A sprung shoe backs magnet blanks from above while a wheel grinds them from below; a handwheel and screw set its height through a bronze ram. Design the ram's guide. From the ram's axis, with z = 0 under the screw's bearing boss, the ram is 39.95 mm in diameter and 140 long. Its top stands at z = -33 and moves 5 down or 20 up. An M10 screw must enter its slot from +x at z = -80. The boss has a 70 mm flange with four M6 screws on a 58 mm circle. A steel upright at y = -50 offers M8 screws at x = ±24, z = -100 and -30. The ram's crosshead, with its screws, rises to z = -153 below the guide, and to -107 left of x = -38. The shoe pushes up with 490 N, 94 mm to the left of the axis. There is abrasive mist, and grease weekly; 40 a year.

The shoe sits beside the ram, so the guide's main load is a tilt: 490 N x 94 mm = 46 N m. A body 120 mm long holds at least 80 mm of the ram at its lowest setting, which keeps the force at each end of the contact near 46 / 0.08 = 575 N.

Cast iron is a good partner for a greased bronze ram. The block is milled from continuously cast bar, which needs no pattern for 40 a year, and its 40 mm bore leaves 0.05 mm of play.

The body is 72 mm wide: enough for the 70 mm flange, and still 2 mm clear of the crosshead.

It reaches the upright at y = -50. There the push gives 490 x 50 = 24.5 N m, or 350 N on a pair of M8 screws 70 mm from the other pair; their threads are 18 mm deep. A grease nipple's thread lies opposite the M10 hole.

CAD program (CadQuery, mm):

```python
"""Ram guide. Here z = 0 is its underside, 120 mm below the brief's z = 0 under the boss."""

import cadquery as cq

BOSS_PCD = 58
BED_W = 100
RAM_D = 40
RAM_GUIDE_Z = (960, 1080)
DOG_Z = 1000
RAM_GUIDE_W = 72
DOG_D = 10
RAM_GUIDE_SCREWS = [(x, z) for x in (-24, 24) for z in (20, 90)]
PITCH = {6: 1, 8: 1.25}


def drill(m):
    return round(m - PITCH[m], 1)


height = RAM_GUIDE_Z[1] - RAM_GUIDE_Z[0]
front = cq.Workplane("XZ", origin=(0, -BED_W / 2, 0))
top = cq.Workplane("XY", origin=(0, 0, height))

part = (
    cq.Workplane("XY", origin=(0, -BED_W / 2, 0))
    .box(RAM_GUIDE_W, (BED_W + RAM_GUIDE_W) / 2, height, centered=(True, False, False))
    .copyWorkplane(top)
    .hole(RAM_D)
    .edges("%CIRCLE")
    .chamfer(1)
)

# Blind threads; the drill goes three pitches further.
part = (
    part.copyWorkplane(front)
    .pushPoints(RAM_GUIDE_SCREWS)
    .hole(8, 18)
    .pushPoints(RAM_GUIDE_SCREWS)
    .hole(drill(8), 18 + 3 * PITCH[8])
)
part = (
    part.copyWorkplane(top)
    .polarArray(BOSS_PCD / 2, 45, 360, 4)
    .hole(6, 13)
    .polarArray(BOSS_PCD / 2, 45, 360, 4)
    .hole(drill(6), 13 + 3 * PITCH[6])
)

for m, side in ((DOG_D, 1), (6, -1)):  # dog screw, grease nipple
    part = (
        part.copyWorkplane(cq.Workplane("YZ"))
        .pushPoints([(0, DOG_Z - RAM_GUIDE_Z[0])])
        .circle(m / 2)
        .cutBlind(side * RAM_GUIDE_W)
    )

result = part
```
